In a power cut, a hand lever on this spindle joins two locked oil chambers so that a door can be pushed open. One turn must open it fully, and it must seal at 40 bar when shut.

The spindle points up. Measured down from the valve seat, a 90 degree cone 3.9 mm wide over a 3.3 mm bore: an M8 x 1 thread in the block from 1.6 to 9.2 mm; a bonnet, fitted after the spindle, with a 9 mm bore from 10 to 16.5 mm; there a shoulder that has to stop the spindle after its one turn, and a 7.1 mm hole down to 22.5 mm. The second chamber opens just under the seat, so the 9 mm bore needs an O-ring, 6.5 x 1.5. The lever's hub, 7 mm bore and 11 mm across, is centred at 34 mm and clamped by an M4 set screw. It works outdoors; 2,500 a year.

One M8 x 1 turn is 1 mm of lift, so the collar that meets the bonnet's shoulder sits 15.5 mm below the seat when shut. Everything is round but one flat, which makes this a bar-turned part in free-cutting steel, zinc plated.

The tip is a 90 degree cone on a 5.6 mm neck and closes in the seat's matching cone. Below the thread, the 8.94 mm collar fills the 9 mm bore and carries the O-ring groove. At 40 bar it is pushed out with 4 x 63.6 = 254 N, which needs about 0.2 N m at the thread; a hand lever does that easily.

The tail is 6.95 mm, to pass the bonnet and take the hub, and it ends 6 mm below the lever's centre. A flat 0.9 mm deep gives the set screw a face to bear on, so the lever can neither slip round nor drop off.

CAD program (build123d, mm):

```python
"""Release spindle, point up. z = 0 lies 24 mm above the valve seat."""

from build123d import *

RELEASE_SEAT_Z = -24
RELEASE_CONE = 3.9
LEVER_Z, SPINDLE_END, LEVER_SEAT, LEVER_FLAT = -58, -64, 7, 2.6  # heights of the lever's centre and the spindle's end, the hub's bore, and the flat's distance from the axis
RELEASE_BORE, COLLAR_Z, SPINDLE_THREAD, POINT_D = 9, -39.5, (-26.4, -33.2), 5.6
POINT_FOOT = RELEASE_SEAT_Z - (POINT_D - RELEASE_CONE) / 2
SPINDLE_GROOVES = [(6.7, SPINDLE_THREAD[1] - 1.6, SPINDLE_THREAD[1]), (6.6, -37.7, -35.7)]
SPINDLE_OUTSIDE = [(LEVER_SEAT - 1, SPINDLE_END), (LEVER_SEAT - 0.05, SPINDLE_END + 0.5), (LEVER_SEAT - 0.05, COLLAR_Z), (RELEASE_BORE - 0.06, COLLAR_Z),
                   (RELEASE_BORE - 0.06, SPINDLE_GROOVES[0][1] - 0.3), (8, SPINDLE_GROOVES[0][1]), (8, SPINDLE_THREAD[0] - 0.7), (6.6, SPINDLE_THREAD[0]),
                   (POINT_D, SPINDLE_THREAD[0]), (POINT_D, POINT_FOOT), (POINT_D - 3.6, POINT_FOOT + 1.8)]


def outline(points, plane=Plane.XY, radius=0):
    with BuildSketch(plane) as sketch:
        Polygon(*points, align=None)
        if radius:
            fillet(sketch.vertices(), radius)
    return sketch.sketch.face()


def turned(profile, inside=None, plane=Plane.XY, mode=Mode.ADD):
    """Revolves a profile about the plane's z, down to the axis or to a second profile."""
    inside = inside or [(0, profile[0][1]), (0, profile[-1][1])]
    points = dict.fromkeys((d / 2, z) for d, z in [*profile, *inside[::-1]])
    section = outline(points, Plane(origin=plane.origin, x_dir=plane.x_dir, z_dir=-plane.y_dir))
    return revolve(section, Axis(plane.origin, plane.z_dir), mode=mode)


def ring(outer, inner, z0, z1, plane=Plane.XY, mode=Mode.ADD):
    return turned([(outer, z0), (outer, z1)], [(inner, z0), (inner, z1)], plane, mode)


def grooved(outer, *grooves, plane=Plane.XY):
    for d, z0, z1 in grooves:
        ring(outer + 1, d, z0, z1, plane, Mode.SUBTRACT)


with BuildPart() as part:
    turned(SPINDLE_OUTSIDE)
    grooved(RELEASE_BORE, *SPINDLE_GROOVES)
    with Locations((-LEVER_FLAT, 0, LEVER_Z)):
        Box(2, LEVER_SEAT, 6.4, align=(Align.MAX, Align.CENTER, Align.CENTER), mode=Mode.SUBTRACT)  # flat for the lever's screw

result = part.part
```
